Design the glossy outer body of a robotic lawn mower. It floats on the chassis and slides 8.5 mm fore and aft in a blow. The datum is the ground under the drive axle; sizes in mm.

- Four rubber sockets, 15 wide: 200 ahead and 105 behind, ±125, seated at 211 up.
- Tray, screwed on from below at 224 up: eight 3.5 screws, 145, 75 and 14 ahead and 30 behind, ±106. Blows pass through it.
- Hatch: opening from 209 ahead to 42 behind, ±98; 6 mm hinge pins 168 ahead, 233 up.
- Control panel: 84 × 138, centred 102 behind, 228 up, sloping 16° to the rear. It stays still.
- Wheels: 240 across, from 198 to 246 off the midline.
- Charging pins enter at ±29, 138 up.
- Sensor magnet, 10 × 3: 284 ahead, facing down at 176.
- Separate skirts hang outside the lower edge.

Stay within 700 × 550 × 300. Sun and rain; 10,000 a year.

Gloss that lasts in the sun points to ASA, and a double-curved body at this volume to injection moulding. The wall is 3.5 mm. The melt enters under the edge of the hatch opening, so the hatch hides the gate's mark.

The sliding sets the gaps. The wheel arches have a radius of about 135 mm round wheels of 120 mm, so some 6 mm remain after 8.5 mm of travel. The opening round the panel is 103 mm long at its foot for the same reason, and flares upward.

Everything that hangs inside is drawn straight down: cored bosses for the sockets, the magnet and the tray's screws, and blocks that take the hatch's pins from below. The tray's bosses carry the blows, so each has gussets, about 2 mm thick at the shell and 1.6 mm at the foot.

The two charging windows, 46 × 16 mm, face forward and need slides. The rivet holes for the skirts point in many directions, and are drilled afterwards. Below, a ledge overhangs a thin lip, and the skirts fit under it.

The model, in FreeCAD:

```python
"""Shell."""

import math

import FreeCAD as App
import Part
from FreeCAD import Vector

SIDES = (-1, 1)
LEAST_DRAFT = 0.7  # degrees, on ribs, bosses and bores
PILOT, PILOT_DRAFT = {2.2: 1.8, 3.5: 2.9, 4.2: 3.5}, 0.55  # mouths of the cored holes for thread-forming screws
WHEEL_R = 120
FAN_Z, FAN_EYE = 112, 100
SHELL_ROWS = [
    (0, 239, 391, 368, 341, 314, 277),
    (6, 235, 379, 355, 332, 305, 256),
    (13, 233, 351, 329, 311, 284, 228),
    (22, 233, 298, 281, 267, 242, 192),
    (34, 233, 227, 215, 220, 200, 162),
    (50, 235, 177, 168, 179, 166, 144),
    (70, 237, 149, 142, 159, 152, 142),
    (90, 238, 141, 135, 154, 152, 143),
    (108, 237, 146, 140, 156, 153, 143),
    (125, 235, 159, 153, 162, 156, 144),
    (140, 233, 177, 170, 171, 162, 147),
    (153, 232, 195, 186, 181, 170, 149),
    (165, 232, 211, 201, 191, 177, 153),
    (174, 233, 221, 210, 197, 181, 156),
    (180, 235, 226, 215, 201, 184, 159),
]
ACROSS = (0, 0.24, 0.43, 0.5, 0.57, 0.7, 0.83, 0.93, 0.985, 1)  # where a row's radii stand, as shares of its half width
CREASE_STATION, CREASE_DEPTH = 3, 1.2  # the line along the valley, where the fenders spring from the deck
SHELL_WALL = 3.5
SHELL_TOP = 275  # above all of the shell
LEDGE_Z, LIP_Z, SKIRT_Z = 111, 80, 73
LEDGE = [(LEDGE_Z, 7), (113.5, 6.9), (116, 5), (121, -4.5)]  # height, and how far outside the dome's foot
LIP_OUT, LIP_IN = 4.2, 1.4
UNDER_LEDGE = [(LEDGE_Z, LIP_IN), (114, 1), (118, -6.5)]
SKIRT_WALL = 3.3
RIVET_Z = 89
RIVET_D = 6
RIVET_STATIONS = {0: (1.6, 5.6, 8.25), 180: (1.6, 7.05)}  # along ACROSS, on the front and the rear skirt
ARCH_R, ARCH_TOP, ARCH_FOOT, ARCH_Y = 135, 251, 142, 178
SPRUE_AT, GATE_W, SPRUE_DRILL = (-45, 92), 5, 10  # the shell is fed under the hatch's edge; a drill takes the sprue off and leaves a stub
HATCH_EDGE, FUNNEL_EDGE = 1.5, 4  # radii on both sides of the hatch's seam, and round the panel's recess
PORT_Y, PORT_Z, PORT_W, PORT_H = 29, 138, 46, 16  # the two charging windows in the nose
HATCH_FRONT, HATCH_REAR, HATCH_HALF, HATCH_BOW = -209, 42, 98, 175
HATCH_CORNERS = (12, 16)
HATCH_PIN_X, HATCH_PIN_Z, HATCH_PIN_D = -168, 233, 6
COLLAR_WALL = 2.2
TRAY_Z = 224
TRAY_SCREWS = [(x, s * 106) for x in (-145, -75, -14, 30) for s in SIDES]
MAGNET_D, MAGNET_T = 10, 3
FUNNEL_AT, FUNNEL_TILT, FUNNEL_L, FUNNEL_W, FUNNEL_R, FUNNEL_H, FUNNEL_FLARE = (102, 0, 222), 19, 103, 152, 8, 22, 8
POSTS = [(x, s * 125) for x in (-200, 105) for s in SIDES]
SOCKET_D = 15
SOCKET_Z = 211
BUMP_MAGNET_X, BUMP_MAGNET_Z = -284, 176  # in a blow its boss stays clear of the battery's lid, which lies on the chassis and begins 267.5 ahead
FUNNEL = App.Placement(Vector(*FUNNEL_AT), App.Rotation(Vector(0, 1, 0), FUNNEL_TILT))


def lean(height, angle=LEAST_DRAFT):
    """How far a drafted wall moves over its height."""
    return height * math.tan(math.radians(angle))


def polar(r, angle):
    return r * math.cos(math.radians(angle)), r * math.sin(math.radians(angle))


def peg(x, y, z0, z1, d, draft=LEAST_DRAFT):
    """A round boss or hole of diameter d at z0, which narrows toward z1 (widens, with a negative draft)."""
    base, way, h = Vector(x, y, z0), Vector(0, 0, z1 - z0), abs(z1 - z0)
    if draft:
        return Part.makeCone(d / 2, d / 2 - lean(h, draft), h, base, way)
    return Part.makeCylinder(d / 2, h, base, way)


def pilot(x, y, z0, z1, screw):
    return peg(x, y, z0, z1, PILOT[screw], PILOT_DRAFT)


def rib(a, b, root, tip, t, draft=LEAST_DRAFT):
    """A drafted rib from a to b, t thick at the height root."""
    a, b = Vector(a[0], a[1], 0), Vector(b[0], b[1], 0)
    way = (b - a).normalize()
    side, slim = Vector(-way.y, way.x, 0), lean(abs(tip - root), draft)

    def ends(z, less):
        points = [p + way * (e * less) + side * (s * (t / 2 - less)) + Vector(0, 0, z) for p, e, s in ((a, 1, 1), (a, 1, -1), (b, -1, -1), (b, -1, 1))]
        return Part.makePolygon(points + points[:1])

    return between(ends(root, 0), ends(tip, slim))


def between(*outlines):
    """The drafted body through outlines that lie one above the other."""
    return Part.makeLoft(list(outlines), True, True)


def rounded(arcs, z):
    """The outline at height z along arcs (x, y, radius, first angle, last angle), with lines in the gaps."""
    corners = []
    for x, y, r, first, last in arcs:
        corners.append([Vector(x, y, z) + Vector(*polar(r, angle), 0) for angle in (first, (first + last) / 2, last)])
    edges = []
    for corner, following in zip(corners, corners[1:] + corners[:1]):
        edges.append(Part.Arc(*corner).toShape())
        if (following[0] - corner[2]).Length > 1e-6:
            edges.append(Part.LineSegment(corner[2], following[0]).toShape())
    return Part.Wire(edges)


def oblong(length, width, radius, z=0, grow=0):
    x, y, r = length / 2 - radius, width / 2 - radius, radius + grow
    return rounded([(x, y, r, 0, 90), (-x, y, r, 90, 180), (-x, -y, r, 180, 270), (x, -y, r, 270, 360)], z)


def blend(rows, u):
    """The fair curve (a cubic B-spline) that the rows steer, at place u along them."""
    rows = [[2 * a - b for a, b in zip(rows[0], rows[1])], *rows, [2 * a - b for a, b in zip(rows[-1], rows[-2])]]
    i = min(max(int(u), 0), len(rows) - 4)
    t = u - i
    shares = ((1 - t) ** 3, 3 * t**3 - 6 * t * t + 4, -3 * t**3 + 3 * t * t + 3 * t + 1, t**3)
    return [sum(s * row[k] for s, row in zip(shares, rows[i:])) / 6 for k in range(len(rows[0]))]


def dome_point(u, v):
    """The shell's outside at row u and station v (0 on the crown, negative to the left)."""
    angle, half, crown, valley, fender, shoulder, flank = blend(SHELL_ROWS, u)
    fall = valley - crown
    radii = (crown, crown + 0.2 * fall, crown + 0.72 * fall, valley, valley + 0.35 * (fender - valley), fender, shoulder, flank, (flank + FAN_EYE) / 2, FAN_EYE)
    right = [(half * share, r) for share, r in zip(ACROSS, radii)]
    y, r = blend([(-y, r) for y, r in right[:0:-1]] + right, v + len(ACROSS) - 1)
    crease = CREASE_DEPTH * math.sin(math.radians(angle)) * max(1 - abs(abs(v) - CREASE_STATION), 0) ** 2
    x, z = polar(r - crease, angle)
    return Vector(-x, y, FAN_Z + z)


def under_dome(u, v, depth):
    """The point that lies depth under the dome, in the plane of the same row."""
    along, across = dome_point(u + 0.01, v) - dome_point(u - 0.01, v), dome_point(u, v + 0.01) - dome_point(u, v - 0.01)
    point, normal = dome_point(u, v), along.cross(across).normalize()
    way = Vector(point.z - FAN_Z, 0, -point.x).cross(across).normalize()
    return point - way * (depth / way.dot(normal))


STATIONS = [k / 2 for k in range(2 - 2 * len(ACROSS), 2 * len(ACROSS) - 1)]


def fair(points):
    curve = Part.BSplineCurve()
    curve.interpolate(Points=points, Parameters=[float(k) for k in range(len(points))])
    return curve.toShape()


def dome(depth):
    """The solid dome, lofted through its rows, depth under the outside. Outside, deck and fenders meet in a crease."""
    creases = [] if depth else [STATIONS.index(s * CREASE_STATION) for s in SIDES]
    breaks, sections = [0, *creases, len(STATIONS) - 1], []
    for k in range(2 * len(SHELL_ROWS) - 1):
        points = [under_dome(k / 2, v, depth) for v in STATIONS]
        sections.append(Part.Wire([*[fair(points[a:b + 1]) for a, b in zip(breaks, breaks[1:])], Part.LineSegment(points[-1], points[0]).toShape()]))
    return Part.makeLoft(sections, True, False, False, 8)


def foot_point(end, v, out):
    """A place on the dome's foot, at the nose (end 0) or the tail (180), moved outward."""
    u = 0 if end == 0 else len(SHELL_ROWS) - 1
    across = (dome_point(u, v + 0.01) - dome_point(u, v - 0.01)).normalize()
    return dome_point(u, v) + Vector(-across.y, across.x, 0) * (out if end == 0 else -out) - Vector(0, 0, FAN_Z)


def band(levels):
    """A body on the dome's foot, through levels of (height, how far outside)."""
    outlines = []
    for z, out in levels:
        nose, tail = ([foot_point(end, v, out) + Vector(0, 0, z) for v in stations] for end, stations in ((0, STATIONS), (180, STATIONS[::-1])))
        outlines.append(Part.Wire([fair(nose), Part.LineSegment(nose[-1], tail[0]).toShape(), fair(tail), Part.LineSegment(tail[-1], nose[0]).toShape()]))
    return between(*outlines)


def arches():
    """Both wheel arches, and the eye that the rows fan about."""
    x, z = polar(ARCH_R, 6)
    foot = x + (ARCH_FOOT - x) * (WHEEL_R + z) / (WHEEL_R + z - SKIRT_Z)
    cuts = []
    for s in SIDES:
        y = s * ARCH_Y
        right, left = Vector(x, y, WHEEL_R + z), Vector(-x, y, WHEEL_R + z)
        arc = Part.Arc(right, Vector(0, y, ARCH_TOP), left).toShape()
        legs = Part.makePolygon([left, Vector(-foot, y, 0), Vector(foot, y, 0), right])
        cuts.append(Part.Face(Part.Wire([arc, *legs.Edges])).extrude(Vector(0, y, 0)))
    cuts.append(Part.makeCylinder(FAN_EYE + 6, 2 * (ARCH_Y + 5), Vector(0, -ARCH_Y - 5, FAN_Z), Vector(0, 1, 0)))
    return cuts


def hatch_outline(z, grow=0):
    """The opening for the hatch, at height z."""
    half, bow = HATCH_HALF + grow, HATCH_BOW + grow
    front, rear = HATCH_CORNERS[0] + grow, HATCH_CORNERS[1] + grow
    centre = HATCH_FRONT + HATCH_BOW
    reach = math.sqrt((bow - front) ** 2 - (half - front) ** 2)
    angle = math.degrees(math.atan2(half - front, -reach))
    return rounded([
        (HATCH_REAR + grow - rear, half - rear, rear, 0, 90),
        (centre - reach, half - front, front, 90, angle),
        (centre, 0, bow, angle, 360 - angle),
        (centre - reach, front - half, front, 360 - angle, 270),
        (HATCH_REAR + grow - rear, rear - half, rear, 270, 360),
    ], z)


def funnel(grow, low):
    """The opening round the control panel, which flares upward."""
    body = between(oblong(FUNNEL_L, FUNNEL_W, FUNNEL_R, low, grow + FUNNEL_FLARE * low / FUNNEL_H), oblong(FUNNEL_L, FUNNEL_W, FUNNEL_R, FUNNEL_H, grow + FUNNEL_FLARE))
    return body.transformed(FUNNEL.toMatrix())


def shell_openings():
    return [between(hatch_outline(TRAY_Z - 1, -lean(25)), hatch_outline(SHELL_TOP, lean(SHELL_TOP - TRAY_Z - 24))), funnel(0, -1)]


def charging_ports():
    """Drawn out forward, by a slide."""
    nose = -SHELL_ROWS[0][2]
    port = between(oblong(PORT_H, PORT_W, 5), oblong(PORT_H, PORT_W, 5, 80, lean(80, 2)))
    forward = App.Rotation(Vector(0, 1, 0), -90)
    return [port.transformed(App.Placement(Vector(nose + 30, s * PORT_Y, PORT_Z), forward).toMatrix()) for s in SIDES]


def hanging_boss(x, y, z, d):
    return peg(x, y, z, SHELL_TOP, d, -LEAST_DRAFT)


def magnet_pocket(x, y, face, far):
    """A seat for a magnet in the end of a cored boss."""
    floor = face + math.copysign(MAGNET_T, far - face)
    return [peg(x, y, floor, face, MAGNET_D + 0.1, 0), peg(x, y, floor, far, MAGNET_D - 1)]


def pin_slot(s):
    """The seat of a hatch pin, open downward."""
    r, low = HATCH_PIN_D / 2 + 0.15, HATCH_PIN_D / 2 + 0.3
    high = low - lean(12)
    at = Vector(HATCH_PIN_X, s * (HATCH_HALF + 2) - 4.5, HATCH_PIN_Z)
    points = [at + Vector(x, 0, z) for x, z in ((r, 0), (high, 0), (low, -12), (-low, -12), (-high, 0), (-r, 0))]
    arc = Part.Arc(points[-1], at + Vector(0, 0, r), points[0]).toShape()
    return Part.Face(Part.Wire([*Part.makePolygon(points).Edges, arc])).extrude(Vector(0, 9, 0))


def shell_fittings():
    """What hangs under the shell."""
    rise = lean(SHELL_TOP - TRAY_Z)
    inside = between(hatch_outline(TRAY_Z, COLLAR_WALL), hatch_outline(SHELL_TOP, COLLAR_WALL + rise))
    # blocks that take the hatch's pins from below
    inside = inside.fuse([rib((HATCH_PIN_X, s * (HATCH_HALF - 1)), (HATCH_PIN_X, s * (HATCH_HALF + 9)), SHELL_TOP, TRAY_Z, HATCH_PIN_D + 6) for s in SIDES])
    inside = inside.removeSplitter().cut([pin_slot(s) for s in SIDES])
    inside = inside.fuse(funnel(COLLAR_WALL + 0.3, 0))
    bosses = []
    for x, y in TRAY_SCREWS:  # gusseted, as a blow on the shell passes through them
        bosses += [hanging_boss(x, y, TRAY_Z, 7.4), rib((x - 11, y), (x + 11, y), SHELL_TOP, TRAY_Z + 1, 2.8), rib((x, math.copysign(HATCH_HALF - 6, y)), (x, y), SHELL_TOP, TRAY_Z + 1, 2.8)]
    inside = inside.fuse(bosses).removeSplitter()
    inside = inside.cut([pilot(x, y, TRAY_Z, SHELL_TOP, 3.5) for x, y in TRAY_SCREWS])
    inside = inside.fuse([hanging_boss(x, y, SOCKET_Z, SOCKET_D + 4.4) for x, y in POSTS])
    inside = inside.cut([peg(x, y, SOCKET_Z, SHELL_TOP, SOCKET_D) for x, y in POSTS])
    inside = inside.fuse(hanging_boss(BUMP_MAGNET_X, 0, BUMP_MAGNET_Z, MAGNET_D + 3))
    inside = inside.cut(magnet_pocket(BUMP_MAGNET_X, 0, BUMP_MAGNET_Z, SHELL_TOP))
    return inside.removeSplitter()


def rivet_holes(*ends):
    """Square to the outside of a skirt."""
    out = LIP_OUT + SKIRT_WALL + lean(LEDGE_Z - RIVET_Z)
    holes = []
    for end in ends:
        for v in [s * station for station in RIVET_STATIONS[end] for s in SIDES]:
            point = foot_point(end, v, out)
            way = (foot_point(end, v, out + 1) - point + Vector(0, 0, lean(1))).normalize()
            holes.append(Part.makeCylinder((RIVET_D + 0.2) / 2, 10, point + Vector(0, 0, RIVET_Z) + way, way * -1))
    return holes


def brink(shape):
    """The edge of the opening that has just been cut in the deck."""
    deck = max((face for face in shape.Faces if len(face.Wires) > 1), key=lambda face: face.Area)
    openings = [wire for wire in deck.Wires if not wire.isSame(deck.OuterWire)]
    return max(openings, key=lambda wire: wire.CenterOfMass.x).Edges


def gate():
    x, y = SPRUE_AT
    return rib((x, y), (x, HATCH_HALF + 1), TRAY_Z, TRAY_Z + SHELL_WALL, GATE_W, 2)


def shell_moulding():
    slim = lean(LEDGE_Z - LIP_Z)
    room = dome(SHELL_WALL).cut(shell_fittings())
    room = room.fuse(band([(LIP_Z - 1, LIP_IN + slim), *UNDER_LEDGE]))
    shell = dome(0)
    for opening, radius in zip(shell_openings(), (HATCH_EDGE, FUNNEL_EDGE)):
        shell = shell.cut(opening)
        shell = shell.makeFillet(radius, brink(shell))
    shell = shell.fuse(band(LEDGE))
    shell = shell.fuse(band([(LIP_Z, LIP_OUT - slim), (LEDGE_Z, LIP_OUT)]))
    shell = shell.cut(room)
    shell = shell.cut(arches())
    shell = shell.cut(charging_ports())
    return shell.fuse(gate()).removeSplitter()


shell = shell_moulding()
shell = shell.cut(rivet_holes(0, 180))
shell = shell.cut(peg(*SPRUE_AT, TRAY_Z, SHELL_TOP, SPRUE_DRILL, 0))

result = shell.removeSplitter()
Part.show(result)
```
